Job: carry the turning torque of a toy crane from a pinion on the base's floor up to the column. Two of these stand upright and parallel, 10 mm to either side of the turning axis.

Heights from the deck's top:
- Three discs turn with the column: 0 to 3, -3.6 to -0.6 and -6.6 to -3.6 mm. Each has a slot 17.15 x 3.15 mm for each key. The keys also stop the lowest disc from sliding off its hooks.
- Pinion: -24 to -18 mm, slots 12.15 x 3.15 mm. It lies on the floor and must carry no weight.
- A loose bar, 10 mm wide and 3 thick, lies on the top disc and crosses both keys. They may hang on it.
- Keep below 12 mm; a water tube passes above.

Torque is 0.6 N m at most, so 30 N on each key, along its width. The keys must drop blind into the pinion and not lift out. Assembly is by hand, without glue. Yearly need: 20,000.

The slots ask for a flat strip with two widths, which is quick to laser-cut from 3 mm MDF. The upper part is 17 mm wide for the discs; a 12 mm tongue enters the pinion.

An eye of 10.15 x 3.15 mm takes the bar, so the key hangs from the top disc. The shoulder then stays 0.8 mm above the pinion and the tongue ends 0.5 mm above the floor, and neither carries weight. The tongue has 1 mm lead-ins, because it has to find its slot unseen.

Between the lowest disc and the middle of the pinion, 30 N acts on about 14 mm: 430 N mm. Across the 15.4 mm left between the notches that is under 4 N/mm².

Those notches, 0.8 mm deep, sit just under the lowest disc. A rubber band round both keys there stops them from lifting. The top ends at 9 mm, with 3 mm of board over the eye and rounded corners.

CAD program (CadQuery, mm):

```python
"""Hub key."""

import cadquery as cq

SHEET = 3
FIT = 0.15  # play of a tab in its slot; a stack of boards gets it once for each
RUN = 0.3  # play of what slides along or slips through
BEARING_PLAY = 0.5
SLOT = SHEET + FIT
LEAD_IN = 0.5
CORNER_R = 3
NOTCH_W = 2.2
NOTCH_DEEP = 0.8
TAB_W = 12
FOOT_H, BOX_H = 18, 21
FLOOR_TOP = FOOT_H + SHEET
DECK_TOP = FOOT_H + 2 * SHEET + BOX_H
KEY_W = 17
KEY_TOP = 9
LOCK_BAR_W = 10
RETAINER_TOP = SHEET - 2 * SLOT - RUN  # under the deck's top: turntable and deck keep 0.3 of end play in the thickest board
KEY_SHOULDER = FLOOR_TOP + 2 * SLOT + BEARING_PLAY - DECK_TOP  # over the pinions, under the deck's top


def tenon(width, length, lead=LEAD_IN):
    """A plain tab with lead-ins, pointing down from the origin."""
    h = width / 2
    return (
        cq.Workplane("XY", origin=(0, 0, -SHEET / 2))
        .polyline([(-h, 0), (-h, lead - length), (lead - h, -length), (h - lead, -length), (h, lead - length), (h, 0)])
        .close()
        .extrude(SHEET)
    )


def band_notches(places):
    """Seats for a band, centred on the plate's edge."""
    return cq.Workplane("XY").pushPoints(places).box(2 * NOTCH_DEEP, NOTCH_W, 2 * SHEET)


def slot(length):
    """The opening for a tab of that width."""
    return cq.Workplane("XY").box(length + FIT, SLOT, 2 * SHEET)


key = (
    cq.Workplane("XY", origin=(0, (KEY_SHOULDER + KEY_TOP) / 2, 0))
    .box(KEY_W, KEY_TOP - KEY_SHOULDER, SHEET)
    .edges("|Z and >Y")
    .fillet(CORNER_R)
    .edges("|Z and <Y")
    .chamfer(LEAD_IN)
    .union(
        tenon(TAB_W, DECK_TOP + KEY_SHOULDER - FLOOR_TOP - BEARING_PLAY, 2 * LEAD_IN)
        .translate((0, KEY_SHOULDER, 0))
    )
    .cut(band_notches([(x, RETAINER_TOP - SLOT - NOTCH_W / 2) for x in (-KEY_W / 2, KEY_W / 2)]))
    .cut(slot(LOCK_BAR_W).translate((0, 2 * SHEET - SLOT / 2, 0)))
)

result = key
```
